The guide shoes of a welded lift mast are set by packing, because the mast isn't machined after welding. Each shoe has two screwed joints to pack: one to its mounting plate, one to the keeper behind the rail.

Seen on the joint, with the rail's edge as x = 0 and the shoe's middle as z = 0, the clamped face runs from x = -30 to x = 0 and from z = -40 to 40. Two M12 screws cross it at x = -15, z = ±22, each tightened to about 40 kN. The shoe's own holes are 15 mm wide, so that it can be set up to 1.5 mm in or out to follow its rail; the screws then lie 13.5 to 16.5 mm from the rail's edge. The rail has 0.3 mm of side play and can come that much nearer. The rail slides directly beside x = 0, so nothing may protrude there.

The gap is nominally 1.5 mm and differs from shoe to shoe. Greasy, wet and silty; the packing must still come apart after years. 640 packs a year.

The pack is a set of flat leaves, 1.5 mm together at the nominal gap. The fitter picks the leaves to suit each joint, so no shoe is machined to fit.

Stainless 304 is used because rust between leaves would swell the pack and change the play. The leaves are laser-cut, which needs no tool and lets one outline serve every thickness.

At 80 × 22 mm the pack covers the shoe's full height. In width it runs from x = -26 to x = -4, nominally 4 mm away from the rail. The shoe's setting can take 1.5 mm of it and the rail's side play 0.3 mm, and the play in the pack's holes lets a leaf turn until one corner stands 1.3 mm nearer, which leaves 0.9 mm. At 26 mm wide that corner could stand 1.1 mm into the rail's way and score it, and at 24 mm still 0.1 mm. Two 13.5 mm holes take the M12 screws.

About 1,470 mm² remains under the two screws: 80 kN gives 54 MPa, so the pack doesn't creep and the screws stay tight. The corners are rounded to 2 mm for the fitter's hands.

The model, in CadQuery:

```python
"""Shoe shim. One pack brings a shoe into line with its rail, the other sets its play. Their leaves are picked at assembly, and drawn as one.
Here x runs along the shoe's height (the brief's z) and y toward the rail (the brief's x); the origin lies midway between the screws, at the brief's x = -15"""

import cadquery as cq

CLEAR = {3: 3.4, 4: 4.5, 5: 5.5, 6: 6.6, 8: 9, 10: 11, 12: 13.5, 16: 17.5, 20: 22}  # ISO 273 medium
SHOE_HEIGHT = 80
SHOE_SCREWS = 22
SHOE_SCREW = 12
SHIM_T = 1.5

shim = (
    cq.Workplane("XY")
    .rect(SHOE_HEIGHT, 22)
    .extrude(SHIM_T)
    .edges("|Z")
    .fillet(2)  # even a leaf that sits askew on its screws stays clear of the rail
    .cut(
        cq.Workplane("XY")
        .pushPoints([(SHOE_SCREWS, 0), (-SHOE_SCREWS, 0)])
        .circle(CLEAR[SHOE_SCREW] / 2)
        .extrude(SHIM_T)
    )
)

result = shim
```
